Between jobs our rubber extruder gun hangs from a spring balancer. Design the piece that the hook goes through.

It is fixed for good on top of a 304 stainless clamp band, 26 wide, with its outer surface at 28.9 radius from the gun's axis. The balancer's hook is 8 mm round wire, and must go in and out easily without touching the band. The gun weighs about 4.2 kg, but reckon with 150 N straight up when the balancer snatches. The pull should act straight above the gun's axis.

There is nothing above to limit the height. Hands brush past it all day, so no sharp corners. 1,200 a year.

A strip of 304, 1.9 thick and 17 wide, is laser cut and bent once into an upright and a foot. The material matches the band, so it can be welded on.

The upright stands exactly over the gun's axis. The foot slopes down by 13°, which lays it tangent to the round band, touching about 7 mm from the bend. With 150 N on the upright, this lever gives about 1 N m in the foot where it touches the band, or about 100 MPa; the bend gets less.

The hole is 10 for the 8 mm hook and is centred 39 above the axis, 5 mm clear of the band. It has 3.5 mm of metal at the sides and above. Because it lies near the bend it is drilled after bending, or it would be pulled out of round. The top corners have 5 mm radii, and the piece is polished with the band.

CAD program (build123d, mm):

```python
"""Hanging eye. Its origin is the knee between upright and foot."""

from math import cos, radians, sin
from build123d import *

SOCKET_D = 54
BAND_T = 1.9
BAND_R = SOCKET_D / 2 + BAND_T
EYE_W, EYE_T, EYE_TOP, EYE_CORNER, EYE_HOLE_D, EYE_HOLE_Z = 17, 1.9, 47.5, 5, 10, 39
EYE_FOOT, EYE_FOOT_ANGLE = 11, 13
EYE_KNEE_Z = (BAND_R + EYE_T / 2) / cos(radians(EYE_FOOT_ANGLE))


def polar(radius, angle):
    return radius * cos(radians(angle)), radius * sin(radians(angle))


with BuildPart() as eye:
    with BuildSketch(Plane.YZ):
        with BuildLine():
            FilletPolyline((0, EYE_TOP - EYE_KNEE_Z), (0, 0), polar(EYE_FOOT, 180 + EYE_FOOT_ANGLE), radius=1.5 * EYE_T)
        trace(line_width=EYE_T)
    extrude(amount=EYE_W / 2, both=True)
    fillet(eye.edges().filter_by(Axis.Y).group_by(Axis.Z)[-1], EYE_CORNER)
    with Locations(Location((0, 0, EYE_HOLE_Z - EYE_KNEE_Z), (90, 0, 0))):
        Hole(EYE_HOLE_D / 2)

result = eye.part
```
